- Carries 5 A at 29.4 V into a robot that backs up to its dock several times a day.
- A sprung metal strip on the dock presses on it with 3 N. The strip is 10 mm wide, level, with a flat crest 40 mm long. The robot may park 15 mm to either side.
- It lies on a flat plastic panel 2.5 mm thick, with 6.3 mm sleeved holes 34 mm either side of its middle. A ring terminal for M4 sits behind one of them.
- A second contact lies 20 mm above or below, centre to centre, at the other polarity.
- It may stand no more than 9 mm out from the panel.
- Cleaned with damp cloths.
- 2,000 a year.

The bar must cover the strip wherever the robot parks, and 84 x 12 mm is enough. With the robot 15 mm off, the crest reaches 35 mm from the middle and still lies on the bar, which ends at 42. The 12 mm height covers the 10 mm strip and leaves 8 mm to the other pole.

Brass conducts well, and nickel plating keeps the wiped face from tarnishing. The outline is laser cut, with 5 mm corners.

The thickness of 6 mm comes from the fixing. Two M4 threads let the bar be held from behind, with no heads in the strip's way. An M4 x 8 screw, less 2.5 of panel and a 0.8 washer, engages up to 4.7 mm and ends at least 1.3 short of the face. The same screw clamps the cable's terminal.

The part in CadQuery (millimetres):

```python
"""Charging contact."""

import cadquery as cq


def pair(x, y):
    return [(x, y), (-x, y)]


CONTACT_SIZE = (84, 12, 6)
CONTACT_SCREWS = pair(34, 0)

result = (
    cq.Workplane("XY")
    .box(*CONTACT_SIZE, centered=(True, True, False))
    .edges("|Z")
    .fillet(5)
    .faces(">Z")
    .workplane(origin=(0, 0, CONTACT_SIZE[2]))
    .pushPoints(CONTACT_SCREWS)
    .hole(4)
)
```
